Design the seat for a rubber stop that must stand only 10 mm proud of a steel plate. The plate is the 4 mm flank of an arm's hollow nose. When the arm is fully folded, a 70 mm tube comes to rest parallel to it, 10 mm from its outer face.

The stop is a bought polyurethane buffer, 38 mm across and 20 mm thick, held by an M6 × 16 screw through a 4 mm web and a 1.6 mm washer. The flank has a 44 mm hole for it. The nose is closed later, so nobody can reach behind the plate to hold a nut.

Worst case: 140 kg arriving at 0.5 m/s, which squeezes the buffer by about 6 mm and makes it bulge. One for each arm, 150 a year.

The buffer is 20 mm thick and only 10 may show, so it has to sit 10 mm deep. The plate gives 4 of these, and a cup welded behind it gives the other 6.

The cup is turned from S235: 50 mm outside, 44 inside like the plate's hole, and 14 high. The bore leaves 3 mm all round the buffer to bulge into. The 3 mm wall is welded to the back of the plate before the nose is closed, and the cup is painted with the link.

Stopping 17.5 J in 6 mm gives a peak of about 5.8 kN on the floor. At 8 mm thick, and taken as a plate supported at its edge, the floor sees some 36 MPa, and about twice that at the hole in its middle. That hole is an M6 thread through the whole floor, so the screw needs no nut.

The model, in OpenSCAD:

```openscad
// Buffer cup. Welded behind the nose, it sinks the buffer by half; z = 0 under the buffer.

$fn = 96;

NOSE_T = 4;
BUFFER_SUNK = 10;
BUFFER_ROOM = 44;
BUFFER_CUP_D = 50;
BUFFER_CUP_FLOOR = 8;
HOLE_D = 6;
CHAMFER = 1;

rim = BUFFER_SUNK - NOSE_T;

rotate_extrude()
    polygon([
        [HOLE_D / 2, -BUFFER_CUP_FLOOR],
        [BUFFER_CUP_D / 2 - CHAMFER, -BUFFER_CUP_FLOOR],
        [BUFFER_CUP_D / 2, -BUFFER_CUP_FLOOR + CHAMFER],
        [BUFFER_CUP_D / 2, rim],
        [BUFFER_ROOM / 2, rim],
        [BUFFER_ROOM / 2, 0],
        [HOLE_D / 2, 0]
    ]);
```
